Each side of a driverless pallet truck carries the foot of a sensor mast. The mast is removable; this part is what its foot bolts to, inside the truck's side skin.

Positions are from the post's centreline and its lower end, with forward toward the drive end.

- The post is flat, 100 mm wide and 20 mm thick. Its M12 bolts sit 15 mm behind and 35 mm ahead of the centreline, at heights of 20 and 65 mm.
- An 8 mm spring pin locates it, 13 mm ahead and 25 mm up.
- Bolts go in from inside the truck and reach 18 mm past the packed gap at the post's face.
- The side skin lies directly behind the part, so nothing can be held from there. The skin ends 85 mm above the post's lower end.
- Load per foot: about 150 N m in the plane of the post, from mast weight and hard braking, and 400 N down.
- 400 are needed yearly.

With the skin closed behind it, there is no way to hold a nut, so the part carries the threads itself. A 20 mm S355 plate takes the bolts' full 18 mm reach, one and a half diameters of M12.

The bolts lie 33.6 mm from the middle of their pattern, so 150 N m puts about 150,000 / (4 x 33.6) = 1.1 kN across each. That is little for an M12, and clamping friction carries it.

The plate is 85 mm high, to end level with the skin, and 115 mm long: the post's full width plus 15 mm at the front. The front corners are rounded to 8 mm.

It is laser-cut, then drilled and tapped in a jig, because the four threads and the 8 mm pin hole must match the post. Tumbling breaks its edges before it is welded into the frame.

The part in build123d (millimetres):

```python
"""Post seat, drawn flat: x runs forward and y up, from the truck's origin. The post's centreline is x = 375, its lower end y = 795."""

from functools import cache
from build123d import *

SIDE_TOP = 880
POST_T = 20
POST_WIDTH = 100
POST_FOOT = 795
POST_LOWER = 375
POST_BOLTS = [(x, z) for x in (360, 410) for z in (815, 860)]
POST_PIN = (388, 820)  # a spring pin locates each foot


def holes(points, d):
    with Locations(*points):
        Circle(d / 2, mode=Mode.SUBTRACT)


def outline(*corners):
    """A face through corners (u, v) or (u, v, radius)."""
    with BuildSketch() as s:
        add(Face(Wire.make_polygon([c[:2] for c in corners])))
        for c in corners:
            if len(c) > 2:
                fillet(s.vertices().sort_by_distance((*c[:2], 0))[0], c[2])
    face = s.sketch.face()
    return face if face.normal_at().Z > 0 else -face


@cache
def make_post_seat():
    back, front = POST_LOWER - POST_WIDTH / 2, POST_LOWER + POST_WIDTH / 2
    with BuildPart() as p:
        with BuildSketch():
            add(outline((back, POST_FOOT), (front + 15, POST_FOOT, 8), (front + 15, SIDE_TOP, 8), (back, SIDE_TOP)))
            holes(POST_BOLTS, 12)  # M12
            holes([POST_PIN], 8)
        extrude(amount=POST_T / 2, both=True)
    return p.part


result = make_post_seat()
```
